This body carries 1,400 W from a heating element into a water tube in an espresso machine, 60,000 a year, and must go from 95 to 140 °C well within 30 s. From the tube's plane and the centre: the 5 mm steel tube, at up to 15 bar, has six legs 16 mm apart, with bends out to 42 mm and ends leaving at y = -68; the 8 mm element is a U with legs at x = ±24, 7.5 mm up, its ends rising at y = -38. Two 16 mm cut-outs need flat seats at (0, -22) and (0, 12), held by M3 screws 12 mm before and behind, 3.1 mm above the seats; a sensor and an earth need M3 threads at (±40, 0). Supports meet it 4 mm below the plane at (±53, -37) and (±53, 22).

Heat has to cross from element to tube without an air gap, so I die-cast aluminium A380 round both. The steel tube keeps pressure and water away from the casting.

The body is a slab of 92 × 96 × 8 mm. The element's legs lie straight above two of the tube's, with 1 mm of aluminium between them. A ridge covers the element by 2 mm, and a post surrounds each end where it rises. In the corner between the ridge's top and each post, though, these two alone would leave only 0.2 mm over the element's bend, which the metal won't fill. So a step rises 3 mm above the ridge there, as wide as the post but 4 mm further in, and brings the cover to at least 1.9 mm.

Low mass makes it quick. Pockets from below, between the tube's legs, take out metal and even the walls. With tube and element it weighs about 0.3 kg, so 45 K takes 0.3 × 900 × 45 = 12 kJ, or 9 s at full power.

A pad 11 mm above the tube's plane seats the cut-outs. Bosses rise to 14.1 mm for their screws, the sensor and the earth, and are drilled and tapped M3. Four feet, 4 mm thick, reach out to the supports.

The model, in CadQuery:

```python
"""Thermoblock."""

from math import radians, tan
import cadquery as cq

MIDDLE = [(0, 0)]


def pair(x, y):
    return [(-x, y), (x, y)]


STRAP_PULL = 0.4
COIL_D, COIL_R, COIL_LEGS, COIL_Y, COIL_END = 5, 8, 6, 42, -68
COIL_X = [(k - (COIL_LEGS - 1) / 2) * 2 * COIL_R for k in range(COIL_LEGS)]
BLOCK_T, ELEMENT_D, ELEMENT_X, ELEMENT_Z, PAD_Z, CUTOUT_STRAP = 4, 8, 24, 7.5, 11, 3.5
TAP_Z = PAD_Z + CUTOUT_STRAP - STRAP_PULL
BLOCK_SCREWS, CUTOUTS, SENSOR = pair(53, -37) + pair(53, 22), [(0, -22), (0, 12)], (-40, 0)
BLOCK_TAPS = [(x, y + s * 12) for x, y in CUTOUTS for s in (-1, 1)] + pair(*SENSOR)


def place(shape, spots, z0, z1):
    """Copies of an upright shape at the spots, standing on z0 and pointing toward z1."""
    if z1 < z0:
        shape = shape.rotate(cq.Vector(0, 0, 0), cq.Vector(1, 0, 0), 180)
    return cq.Workplane("XY", origin=(0, 0, z0)).pushPoints(spots).eachpoint(lambda loc: shape.moved(loc))


def post(spots, d, z0, z1, draft):
    """Round bosses, d across at z0 and drafted toward z1."""
    h = abs(z1 - z0)
    return place(cq.Solid.makeCone(d / 2, d / 2 - h * tan(radians(draft)), h), spots, z0, z1)


def bore(spots, d, z0, z1):
    return place(cq.Solid.makeCylinder(d / 2, abs(z1 - z0)), spots, z0, z1)


def block(spots, w, l, z0, z1, r, draft):
    """Ribs, pads or pockets, w by l at z0 and drafted toward z1."""
    plan = cq.Sketch().rect(w, l).vertices().fillet(r)
    shape = cq.Workplane("XY").placeSketch(plan).extrude(abs(z1 - z0), taper=draft)
    return place(shape.val(), spots, z0, z1)


def pipe(points, d, bend):
    """A rod through the points, with a square bend at each."""
    points = [cq.Vector(*p) for p in points]
    edges, start = [], points[0]
    for before, corner, after in zip(points, points[1:], points[2:]):
        way = (corner - before).normalized()
        a = corner - way * bend
        b = corner + (after - corner).normalized() * bend
        edges += [cq.Edge.makeLine(start, a), cq.Edge.makeTangentArc(a, way, b)]
        start = b
    edges.append(cq.Edge.makeLine(start, points[-1]))
    path = cq.Workplane(obj=cq.Wire.assembleEdges(edges))
    return cq.Workplane("XY", origin=points[0].toTuple()).circle(d / 2).sweep(path)


def make_heater_tube():
    y = COIL_Y - COIL_R
    path = cq.Workplane("XY").moveTo(COIL_X[0], COIL_END).lineTo(COIL_X[0], y)
    for k, x in enumerate(COIL_X[1:], 1):
        s = 1 if k % 2 else -1
        path = path.threePointArc((x - COIL_R, s * COIL_Y), (x, s * y))
        path = path.lineTo(x, COIL_END if k == COIL_LEGS - 1 else -s * y)
    return cq.Workplane("XZ", origin=(COIL_X[0], COIL_END, 0)).circle(COIL_D / 2).sweep(path.wire())


def make_element():
    corners = [(-38, 36), (-38, ELEMENT_Z), (38, ELEMENT_Z)]
    return pipe([(-ELEMENT_X, y, z) for y, z in corners] + [(ELEMENT_X, y, z) for y, z in reversed(corners)], ELEMENT_D, 12)


def thermoblock_casting():
    return (
        block(MIDDLE, 92, 96, 0, -BLOCK_T, 10, 3)
        .union(block(MIDDLE, 92, 96, 0, BLOCK_T, 10, 3))
        .union(block([(0, y) for x, y in BLOCK_SCREWS[::2]], 118, 11, 0, -BLOCK_T, 5, 3))  # feet
        .union(block(MIDDLE, 2 * ELEMENT_X + 14, 90, BLOCK_T, ELEMENT_Z + 6, 15, 5))  # ridge over the element
        .cut(block([(0, -14)], 2 * ELEMENT_X - 11, 90, ELEMENT_Z + 6, BLOCK_T, 8, 5))
        .union(post(pair(ELEMENT_X, -38), 15, BLOCK_T, 21, 3))
        .union(post(pair(ELEMENT_X, -34), 15, BLOCK_T, ELEMENT_Z + 9, 3))  # steps that cover the element's bends
        .union(block([(0, -3)], 17, 74, BLOCK_T, PAD_Z, 4, 3))  # pad for the cut-outs
        .union(post(BLOCK_TAPS, 7.6, BLOCK_T, TAP_Z, 3))
        .cut(block([(0, -3.5)], 9, 66, -BLOCK_T, PAD_Z - 3.5, 3, 3))
        .cut(block(pair(16, 0) + pair(32, 0), 8, 68, -BLOCK_T, 1, 3, 5))
        .cut(make_heater_tube())
        .cut(make_element())
    )


result = (
    thermoblock_casting()
    .cut(bore(BLOCK_TAPS, 3, TAP_Z, TAP_Z - 6))
    .cut(bore(BLOCK_TAPS, 2.5, TAP_Z, TAP_Z - 7.5))
    .cut(bore(BLOCK_SCREWS, 4, -BLOCK_T, BLOCK_T))
)
```
